- Holds a thumb screw in front of a pen, to press the pen into a V-shaped block on a plotter's slide.
- Datum: the slide's front face and the V's centre line.
- The block is 18 mm wide, 30 high and 9 deep. Its right side has two M3 threads, 12 mm apart in height and 4 mm from the slide's face.
- Pens are 8 to 12 mm across; the front of a 12 mm pen stands 17 mm from the slide's face.
- The thumb screw is M3 x 16 and must point at the V's centre line, midway between the two side threads.
- Clamping force up to 170 N, by finger: about 100 N mm on the thumb screw's 12 mm head.
- The slide carries this part up and down, so it should be light and must not rub on the slide.
- Pens are changed daily. 1,500 a year.

Only one side of the block has threads, so the bracket is an L: one leg along that side, the other across the front. The left stays open, which makes the pen easy to see and hold while it is set.

The front leg's inner face is 23 mm from the slide, 6 mm clear of a 12 mm pen. With an 8 mm pen the 16 mm screw still reaches, its head 2.7 mm short of the leg.

It is 2.5 mm S235 steel, laser-cut and folded once. The thickness gives the M3 thread five turns. Fingers that turn the screw with 100 N mm press with about 100 / (0.2 x 3) = 170 N. At 170 N the side leg bends under 170 x 10.25 = 1,740 N mm; across its two screw holes 15.2 mm of the 22 mm height is left, so the stress is 110 MPa, under half of the steel's yield strength of 235 MPa.

The side leg stops 0.5 mm short of the slide, so the bracket seats on the block alone. The front leg's free corners have a 2 mm radius, and powder coating finishes a part that is handled daily.

CAD program (CadQuery, mm):

```python
"""Pen bracket. Drawn about the V block's back: the side leg runs along z, the front leg carries the thumb screw."""

import cadquery as cq

M3 = 3
M3_CLEAR = 3.4
VEE_W = 18
HOLDER_H = 22
HOLDER_T = 2.5
HOLDER_R = 2
HOLDER_REACH = 25.5
HOLDER_LEG = 20.5
HOLDER_GAP = 0.5
HOLDER_PITCH, HOLDER_SCREW_Y, HOLDER_CORNER_R = 12, 4, 2

x0, x1, z1 = VEE_W / 2, VEE_W / 2 + HOLDER_T, HOLDER_REACH

result = (
    cq.Workplane("XZ")
    .polyline([
        (x0, HOLDER_GAP),
        (x1, HOLDER_GAP),
        (x1, z1),
        (x1 - HOLDER_LEG, z1),
        (x1 - HOLDER_LEG, z1 - HOLDER_T),
        (x0, z1 - HOLDER_T),
    ])
    .close()
    .extrude(HOLDER_H / 2, both=True)
    .edges("|Y and >X and >Z")
    .fillet(HOLDER_R + HOLDER_T)
    .edges("|Y")
    .edges(cq.selectors.NearestToPointSelector((x0, 0, z1 - HOLDER_T)))
    .fillet(HOLDER_R)
    .edges("(|Z and <X) or (|X and <Z)")
    .fillet(HOLDER_CORNER_R)
    .faces(">Z")
    .workplane(origin=(0, 0, z1))
    .hole(M3, HOLDER_T)
    .faces(">X")
    .workplane(origin=(x1, 0, 0))
    .pushPoints([(s * HOLDER_PITCH / 2, HOLDER_SCREW_Y) for s in (-1, 1)])
    .hole(M3_CLEAR, HOLDER_T)
)
```
